A toy car's front wheels each turn freely on an axle of their own, which turns with the wheel. It is laid from above into split ABS bearings, and a cover closes them.

From the car's centre plane, in mm: the bearings have a 6.3 bore and lie at 21.6 to 23.5 and at 29.75 to 31.65; the outer one is in the side wall, whose upper half reaches 31.77. The wheel's hub reaches from 40 to 52, with a brick-system cross hole for 4.8 across and 1.8 arms, and the axle should end flush with it.

Inside the car a circuit board, which must not be touched, ends at 20.6 in line with the axle; in front of the axle it runs on to 29.5, 5.3 from the axis. A cell box comes within 3.5 of the axis as far out as 26.2, and a rib on the floor under the axle within 4.8.

Expect 43 N on the wheel, at 46, when a child leans on the car, and up to 65 N along the axle when wheels are swapped. No grease. 40,000 a year.

Both thrusts have to end on the side wall, since the board behind the axle can't take any. So a collar, 7.8 mm across, sits just inside the wall and takes the pull. It lies outward of the cell box, where there is room for it. An 8 mm sleeve outside the wall takes the push. Together they leave about 0.4 mm of end float, and the inner end stays at least 0.5 mm clear of the board.

Acetal runs dry on ABS, and one injection moulding makes the whole axle. The journal is 6 mm across. A side core, 2.8 mm across, hollows it and the sleeve, so that the thick parts cool evenly.

In the outer bearing the lean bends the hollow journal with 43 x 15.3 = 658 N mm, or about 32 MPa. At the root of the cross it is 43 x 6 / 7.0 mm³ = 37 MPa. Both are well under acetal's yield of about 65 MPa. The tip is chamfered to find the hub.

The part in FreeCAD (millimetres):

```python
"""Stub axle. A cored journal and a cross axle. Its collar takes the pull on the wheel and its sleeve the push, both on the housing's side wall. z points outward from the inner end, which lies 21.45 from the car's centre plane."""

import math

import FreeCAD as App
import Part
from FreeCAD import Vector

PITCH = 8
BRICK_PLAY = 0.1  # a side
CROSS_D = 4.8
CROSS_ARM = 1.8
LEAD_IN = 0.3
WALL = 1.5
RIB_DRAFT = 0.5
HALF_W = 4 * PITCH - BRICK_PLAY
SEAM_BEVEL = 0.25
FRONT_Y = 46
TONGUE_Y = HALF_W - SEAM_BEVEL  # outer face of the side wall's lower half, a tongue
TONGUE_T = 1.9
INNER_BEARING_Y = 21.6  # the stub axle's second bearing
END_PLAY = (0.35, 0.15)  # inward, outward
JOURNAL_D = 6
STUB_COLLAR = (7.8, 1.2)  # diameter, length
STUB_CORE_D = 2.8
SLEEVE_D = 8
FRONT_HUB_L = 12
THRUST_Y = TONGUE_Y - TONGUE_T
STUB_Y = INNER_BEARING_Y - END_PLAY[1]  # the stub axle's inner end
STUB_COLLAR_Y = THRUST_Y - END_PLAY[1] - STUB_COLLAR[1]


def cylinder(d, start, end):
    return Part.makeCylinder(d / 2, end - start, Vector(0, 0, start))


def cross(start, end, d=CROSS_D, arm=CROSS_ARM):
    """Two crossed bars, the arms of a brick-system cross axle."""
    bar_x = Part.makeBox(2 * d, arm, end - start, Vector(-d, -arm / 2, start))
    bar_y = Part.makeBox(arm, 2 * d, end - start, Vector(-arm / 2, -d, start))
    return bar_x.fuse(bar_y).removeSplitter()


def cross_end(start, end):
    """A length of cross axle with a chamfered tip."""
    r = CROSS_D / 2
    chamfer = 2 * LEAD_IN
    tip_cone = Part.makeCone(r, r - chamfer, chamfer, Vector(0, 0, end - chamfer))
    rod = cylinder(CROSS_D, start, end - chamfer).fuse(tip_cone)
    # the seam of the round faces goes between the arms
    rod = rod.rotated(Vector(0, 0, 0), Vector(0, 0, 1), 45)
    return cross(start, end).common(rod)


def stub_core():
    length = FRONT_Y - FRONT_HUB_L / 2 - WALL - STUB_Y
    r = STUB_CORE_D / 2
    return Part.makeCone(r, r - length * math.tan(math.radians(RIB_DRAFT)), length)


collar, sleeve, hub, tip = (y - STUB_Y for y in (STUB_COLLAR_Y, TONGUE_Y + END_PLAY[0], FRONT_Y - FRONT_HUB_L / 2, FRONT_Y + FRONT_HUB_L / 2))
collar_end = collar + STUB_COLLAR[1]

axle = cylinder(JOURNAL_D, 0, sleeve).multiFuse([
    cylinder(STUB_COLLAR[0], collar, collar_end),
    cylinder(SLEEVE_D, sleeve, hub - LEAD_IN),
    Part.makeCone(SLEEVE_D / 2, SLEEVE_D / 2 - LEAD_IN, LEAD_IN, Vector(0, 0, hub - LEAD_IN)),
    cross_end(hub, tip),
]).removeSplitter()

result = axle.cut(stub_core()).removeSplitter()
Part.show(result)
```
